Behind a robot vacuum's sweeping roller, grit would escape under the suction mouth. A wiper has to close that gap.

Datum: the floor below the wheel axle; the robot drives toward -y, z is up.

- It is fixed to the mouth's rear edge, an upright face at y 5.5 from z 3 to 5, between x -69 and 73.
- In use the whole head settles 0.4 mm from these positions.
- The roller's blades sweep back to y 1.0 at z 5.
- It drags over tiles, joints and short rugs at 0.3 m/s, up to 2 hours a day, and must not scratch or lift the head, which weighs at least 2 N.
- 100,000 a year.

A plain strip of natural rubber does this: it wears well, bends over joints and doesn't scratch.

It is 140 mm long, which leaves 1 mm at each end of the mouth. It is 5 mm high: the upper 2 mm are glued to the mouth's edge, and the lower 3 mm reach the floor. For the head to settle by 0.4 mm the free part must bend, so the strip is only 0.5 mm thick: upright, with rubber of 2 MPa, it buckles at π² × 2 × (140 × 0.5³ / 12) / (4 × 3²) = 0.8 N, so it gives way under a head of 2 N, and stays in contact. At 1 mm thick it would buckle only at 6.4 N, and lift the head.

At 0.5 mm thick it takes the room from y 5.5 to 5.0, which leaves 4.0 mm to the roller's blades.

The strip is flat, so it is cut from sheet on a steel-rule die, with 1 mm corners.

CAD program (OpenSCAD, mm):

```openscad
// Floor lip. Trails behind the roller, and is pressed on to the floor by the head's weight.
//
// Drawn flat: x is the robot's x, y the height above the floor; z = 0 is the glued face, at the robot's y 5.5, and z points ahead.

$fn = 96;

THIN = 2.0;
ROLLER_X0 = -68;
ROLLER_X1 = 72;
GUARD_Z = 3;

module rect(x0, x1, y0, y1, radius = 0) {
    translate([x0 + radius, y0 + radius])
        offset(r = radius)
            square([x1 - x0 - 2 * radius, y1 - y0 - 2 * radius]);
}

// Thin enough to bend under the head's weight
linear_extrude(height = 0.5)
    rect(ROLLER_X0, ROLLER_X1, 0, GUARD_Z + THIN, 1);
```
